The lever of a drive cage turns on two shoulder screws. This part gives each screw its thread, in a wall too thin to tap. Distances are from the outer face of the cage's 1 mm wall.

- Screw: M3 x 0.5, 2.9 mm of thread with a short run-out under a 6 mm shoulder. The shoulder tightens on this part, with thread lock, so this part must not turn.
- Lever: its inner face lies 1.0 mm out, and it is slid on sideways past this part before the screws go in.
- Wave washer between wall and lever: 6.4 mm bore, centred here.
- Inside: a drive may come to 2.35 mm in.
- Load: 87 N across the screw, 5.8 mm out.
- 40,000 a year.

There is little room on either side of the wall, so the thread uses all of it. A 6.2 mm collar stands 0.8 mm out: it centres the washer and lets the lever slide past with 0.2 mm to spare. Inside, a 4.6 mm nose ends 2.1 mm in, 0.25 mm short of the widest drive. That gives 2.9 mm in all, of which a countersink for the screw's run-out takes 0.5. Nearly five turns remain.

Staking the tapped end itself would crush the thread. Only the ring round the nose is upset, from the 5.4 mm tail, and the nose stays whole. A knurl on the tail stops it from turning.

The post is headed from C10C, drilled, countersunk, tapped and zinc plated. The tail sees 87 x 5.8 / 14 = 36 MPa.

CAD program (CadQuery, mm):

```python
"""Pivot post."""

import cadquery as cq

T = 1
POST_D, POST_L, POST_TAIL, POST_STAKE, POST_MOUTH = 6.2, 0.8, 5.4, 0.3, 4  # tapped M3 and countersunk; the lever slides on over it
POST_NOSE_D, POST_NOSE_L, POST_LEAD = 4.6, 1.1, 0.4  # the tail is staked round this nose, which keeps its thread whole
STAKE_RIM = 0.7
STAKE_H = 0.4
M3 = 3


def turned(*profile):
    """Solid from its outline (radius, z) about z."""
    return cq.Workplane("XZ").polyline(profile).close().revolve(360, (0, 0, 0), (0, 1, 0))


def tail(d, staked, core=0, high=STAKE_H):
    """Outline of a pin's tail through the sheet, under z = 0: staked over round a core that stays as it is, or as it is headed, with the same volume."""
    r, rim = d / 2, d / 2 + STAKE_RIM
    if staked:
        return [(0, -T - high), (r, -T - high), (rim, -T), (r, -T), (r, 0)]
    length = T + high * ((rim**2 + rim * r + r**2) / 3 - core**2 / 4) / (r**2 - core**2 / 4)
    return [(0, -length), (r, -length), (r, 0)]


def post_profile(staked=True):
    r, tip = POST_NOSE_D / 2, -T - POST_NOSE_L
    ring = tail(POST_TAIL, staked, POST_NOSE_D, POST_STAKE)[1:]
    return [(0, tip), (r - POST_LEAD, tip), (r, tip + POST_LEAD), (r, ring[0][1]), *ring, (POST_D / 2, 0), (POST_D / 2, POST_L), (0, POST_L)]


staked = True

# The knurl that keeps its tail from turning in the wall is drawn plain
post = (
    turned(*post_profile(staked))
    .faces(">Z")
    .workplane()
    .cskHole(M3, POST_MOUTH, 90)  # the countersink takes the run-out of the screw's thread
)

result = post
```
